Lower cover for the equipment under a cargo quadcopter's tail plate.
- Datum: the frame's end face (x = 0, rearward positive), the centreline (y = 0, positive to the aircraft's right) and the plate's underside, with depths downward.
- The plate ends at x = 115 and is 294 mm wide there.
- Two posts, tapped M4, end 70 mm down at x = 67, y = ±125.
- Inside: a converter 50 x 84 mm and 26 mm deep, centred at x = 37, and a radio aerial 10 mm thick and 64 mm long at (92, -100), which must work through the cover.
- Two leads, 4 and 3 mm thick, come up from below at (37, 0), in one grommet for a 12 mm hole in 2 mm material.
- An emergency stop button, 19 mm thread, 28 mm deep behind the wall, must be in reach from the rear.
- Showers, sun, -10 to 40 °C. The top edge is not sealed.
- No tool above €3,000; 60 a year.

The aerial rules out metal and carbon, and the sun calls for ASA. At 60 a year an injection mould is far over the limit, so the tub is vacuum-formed over a simple block, then trimmed and drilled.

Forming sets the shape. The walls lean 4 degrees to release. Below 50 mm they tuck in by 28 degrees, which still clears the aerial, and the corners have a radius of 26 mm at the rim, which narrows to 11 mm at the floor, so that the sheet thins less there. The wall is drawn 2.1 mm throughout, which suits the grommet in the floor; the sides stretch more over the block and come out thinner.

The floor rests on the two posts and is held there by M4 screws, so the rim needn't carry anything. It hangs 1 mm under the plate, since a trimmed edge is true to no better than about 0.5 mm: with a gap of only 0.1 mm it would touch where it is long, by up to 0.4 mm, and the screws would bend the floor. Rain can get past that rim, so a 4 mm drain goes in the floor on the centreline.

The stop button has a 19.25 mm hole in the rear wall, 30 mm down at y = -60. There its body passes between converter and aerial.

The part in CadQuery (millimetres):

```python
"""Tail tub, drawn floor up: z is the depth under the plate, x = 375 is the frame's end face, and y runs opposite to the brief's."""

import math
import cadquery as cq

GROMMETS = {"Tub grommet": (12, 8, 2, 16, 2, 14)}
HOLE_FOR = {name: sizes[0] for name, sizes in GROMMETS.items()}
TAIL_TUB_PLAN = [(490, 147), (378, 152)]
TUB_POST = 70
TUB_GAP = 1  # the trimmed rim is true to about 0.5, and must not touch the plate
TUB_KNEE, TUB_DRAFT, TUB_TUCK, TUB_WALL, TUB_CORNER = 50, 4, 28, 2.1, 26
TUB_DEEP = TUB_POST + TUB_WALL
POST_AT = (442, 125)
CONVERTER_AT = (412, 0)
STOP_AT = (-60, -30)
SIDES = (-1, 1)
CLEAR = {4: 4.5}


def sin(a): return math.sin(math.radians(a))


def cos(a): return math.cos(math.radians(a))


def tan(a): return math.tan(math.radians(a))


def mirrored(half): return [*half, *((x, -y) for x, y in reversed(half))]


def rounded_plan(plan, corner, inset=0):
    wire = cq.Wire.makePolygon([cq.Vector(x, y, 0) for x, y in mirrored(plan)], close=True)
    wire = wire.fillet2D(corner, wire.Vertices())
    outline = cq.Workplane("XY").newObject([wire]).toPending()
    return outline.offset2D(-inset) if inset else outline


def tub_skin(plan, inset):
    """Drawn as it is formed, floor up."""
    knee = TUB_KNEE - inset * tan((TUB_DRAFT + TUB_TUCK) / 2)
    return (
        rounded_plan(plan, TUB_CORNER, inset)
        .extrude(knee, taper=TUB_DRAFT)
        .faces(">Z").wires().toPending()
        .extrude(TUB_DEEP - inset - knee, taper=TUB_TUCK)
        .faces(">Z").edges().fillet(7 - inset)
    )


def tub_wall(plan, y, z):
    """A point on a tub's end wall, z up from the bay plate's underside, and the way out there."""
    return cq.Vector(plan[0][0] + z * tan(TUB_DRAFT), -y, -z), cq.Vector(cos(TUB_DRAFT), 0, sin(TUB_DRAFT))


def floor_holes(points, d):
    return (
        cq.Workplane("XY", origin=(0, 0, TUB_DEEP))
        .pushPoints(points)
        .circle(d / 2)
        .extrude(-(TUB_WALL + 1))
    )


BUTTON_AT, BUTTON_WAY = tub_wall(TAIL_TUB_PLAN, *STOP_AT)
button_hole = (
    cq.Workplane(cq.Plane(origin=BUTTON_AT, xDir=(0, 1, 0), normal=BUTTON_WAY))
    .circle(19.25 / 2)
    .extrude(-(TUB_WALL + 1))
)

result = (
    tub_skin(TAIL_TUB_PLAN, 0)
    .cut(tub_skin(TAIL_TUB_PLAN, TUB_WALL))
    .cut(cq.Workplane("XY").box(1200, 1200, 2 * TUB_GAP))
    .cut(floor_holes([(POST_AT[0], s * POST_AT[1]) for s in SIDES], CLEAR[4]))
    .cut(floor_holes([CONVERTER_AT], HOLE_FOR["Tub grommet"]))
    .cut(floor_holes([(POST_AT[0], 0)], 4))  # the last is a drain
    .cut(button_hole)
)
```
